Each forearm of a toy robot carries a black round trim disc on its outer side. It has no function beyond looks, but children pry at it, and it must survive a 67 N pull without coming off.

What it meets, measured inward from the flat boss it lies on:
- The boss is about 11 mm across its flat.
- In its middle is a 3.9 mm hole with two flats 2.9 mm apart, through a 1.13 mm wall. Behind the wall is a round room 5.5 mm across, ending 2.5 mm from the boss's face.
- The forearm's seam runs through the middle of the hole, and the two halves close from either side. The flats stand square to the seam.
- The disc must not spin or rattle noticeably.

Two per toy make 200,000 a year.

Because the forearm closes round the hole, the disc can carry a headed peg and needs neither glue nor a snap. I mould it in black ABS, drawn along its axis, with two slides to form the neck behind the head.

The disc is 10 mm across and 1.5 mm thick, so it stays within the boss, and its bevelled rim gives little to pry at. The neck is 3.6 mm with flats 2.8 mm apart, which stop it spinning. Its section is 8.9 mm², so 67 N gives 7.5 MPa. The 5.2 mm head overlaps the hole by 0.65 mm where it is round and by more at the flats.

Clearance is 0.15 mm a side and about as much along the axis: enough for the halves to close freely, and little enough to keep it quiet. At the flats, though, it would be too much: the disc could turn 7° either way, which would swing the ends of its groove by 0.6 mm and could be seen and felt. So the neck's flats are only 0.1 mm closer together than the hole's. That leaves 0.05 mm a side and under 3° either way, and the halves still close freely, since they slide along the flats. A groove 1 mm wide and 0.5 mm deep crosses the face as decoration.

The model, in build123d:

```python
"""Forearm disc. Its face looks along -Z."""

import math
from build123d import *

DRAFT = 1
PLAY = 0.15  # a side, between moulded or cast pieces
DISC_RADIUS = 5
DISC_NECK, DISC_HEAD, DISC_FLAT, DISC_WALL = 1.8, 2.6, 1.4, 1.1  # the flats have only 0.05 a side, so that the disc can't wobble


def slope(degrees):
    return math.tan(math.radians(degrees))


def profile(outline, plane=Plane.XY):
    runs = [item if isinstance(item, list) else [item] for item in outline]
    with BuildSketch(plane) as sketch:
        with BuildLine():
            for run, following in zip(runs, runs[1:] + runs[:1]):
                if len(run) > 1:
                    Spline(*run, periodic=len(runs) == 1)
                if len(runs) > 1:
                    Line(run[-1], following[0])
        make_face()
    return sketch.sketch


def box(x0, x1, y0, y1, z0, z1):
    return Solid.make_box(x1 - x0, y1 - y0, z1 - z0, Plane((x0, y0, z0)))


def turned(outline, plane=Plane.XY):
    """An outline (radius, height) turned about the plane's normal."""
    with BuildPart() as feature:
        revolve(profile(outline, Plane.XZ))
    return feature.solid().moved(plane.location)


CONE = slope(1.5 * DRAFT)


def mushroom(neck, head, wall, play=0):
    """A peg along +Z that passes a wall and ends in a head; with play, the room for it."""
    under, top = wall + 0.03 + PLAY - play, wall + PLAY + 1.1 + play
    return (0, -0.5), (neck, -0.5), (neck, under), (head + play, under + (head - neck) * CONE * (-1 if play else 1)), (head + play, top), (0, top + 0.05 + play / 2)


def disc_flats(play):
    """What is taken off the disc's peg so that it can't turn."""
    return [box(-3, 3, way * (DISC_FLAT + play + 1) - 1, way * (DISC_FLAT + play + 1) + 1, -play * 4, DISC_WALL + 0.03 + PLAY - play) for way in (1, -1)]


r = DISC_RADIUS
with BuildPart() as disc:
    revolve(profile(((0, -1.5), (r - 1.3, -1.45), (r - 0.05, -0.8), (r, -0.1), (0, 0)), Plane.XZ))
    add(turned(mushroom(DISC_NECK, DISC_HEAD, DISC_WALL)).cut(*disc_flats(0)))
    with Locations((0, 0, -2)):
        Box(1, 2 * r + 1, 2, mode=Mode.SUBTRACT)

result = disc.part
```
